Each of the two front legs of a 330 g camera drone needs a foot that grips smooth floors and softens the landing. That makes 120,000 a year.

Take the middle of the leg's end face as the datum. The end face is 4.6 x 10.4 mm, with corners of 3 mm radius on the outer side and 1.2 mm on the inner side, and it stands 2.2 mm above the ground. In it is a socket, 0.1 mm nearer to the motor than the datum, 2.44 x 7.44 mm at its mouth, with 1 mm corners, and 3.8 mm deep; its walls close in by 0.03 mm a millimetre on each side.

At worst one foot meets hard ground first, with the whole aircraft coming down at 1 m/s. It must not come off when the drone is dragged over a table or pulled out of a bag. Expect dust, dry grass and 0 to 40 °C.

Grip and softness call for rubber, pressed in a mould from a weighed charge. The foot fills the 2.2 mm between leg and ground and carries on the leg's outline, so no edge of it stands out to catch in a bag. Its lowest 0.6 mm is bevelled inward by 0.5 mm, so that dragging doesn't peel the rim.

A plug 3.5 mm long holds it sideways. It has the socket's taper and is about 0.02 mm smaller on each side, which leaves room for a film of glue; 0.3 mm stays free at its end, so that the foot seats on the leg's face and not on the plug.

Standing on one foot, the aircraft's 3.2 N spreads over about 30 mm², or 0.1 MPa. The landing itself has to be tested.

The model, in CadQuery:

```python
"""Foot. The origin is on the ground under the motor's axis, x runs outward along the arm and z up; the middle of the leg's end face is at (6.8, 0, 2.2)."""

import cadquery as cq

FRONT_BOTTOM = 39.7
LEG_TOP, LEG_FOOT, LEG_OFFSET = (7, 11.6), (4.6, 10.4), (6, 6.8)  # (along, across); offsets from the motor at top and foot
LEG_CORNERS = (3.8, 3), (1.6, 1.2)  # outer and inner corners, at top and foot
FOOT_HEIGHT, FOOT_PLUG = 2.2, 3.5


def outline(along, across, outer, inner, x, z, inset=0.0):
    """An oblong about (x, 0) at height z, with its outer and inner corner radii, moved inward by inset."""
    x0, x1, y = x - along / 2 + inset, x + along / 2 - inset, across / 2 - inset
    outer, inner = outer - inset, inner - inset
    return (
        cq.Workplane("XY", origin=(0, 0, z))
        .moveTo(x1, outer - y)
        .lineTo(x1, y - outer)
        .tangentArcPoint((x1 - outer, y), relative=False)
        .lineTo(x0 + inner, y)
        .tangentArcPoint((x0, y - inner), relative=False)
        .lineTo(x0, inner - y)
        .tangentArcPoint((x0 + inner, -y), relative=False)
        .lineTo(x1 - outer, -y)
        .tangentArcPoint((x1, outer - y), relative=False)
        .close()
        .val()
    )


def ruled(*wires):
    return cq.Workplane(obj=cq.Solid.makeLoft(list(wires), True))


def leg_section(z, inset=0.0):
    """The front leg at height z."""
    f = (FRONT_BOTTOM - z) / (FRONT_BOTTOM - FOOT_HEIGHT)
    blend = lambda top, foot: top + f * (foot - top)
    along, across = blend(LEG_TOP[0], LEG_FOOT[0]), blend(LEG_TOP[1], LEG_FOOT[1])
    outer, inner = blend(*LEG_CORNERS[0]), blend(*LEG_CORNERS[1])
    return outline(along, across, outer, inner, blend(*LEG_OFFSET), z, inset)


def foot_plug():
    size = (LEG_FOOT[0] - 2.2, LEG_FOOT[1] - 3, 1, 1, LEG_OFFSET[1] - 0.1)
    return ruled(outline(*size, FOOT_HEIGHT), outline(*size, FOOT_HEIGHT + FOOT_PLUG, 0.03 * FOOT_PLUG))


foot = ruled(leg_section(0, 0.5), leg_section(0.6), leg_section(FOOT_HEIGHT)).union(foot_plug())

result = foot
```
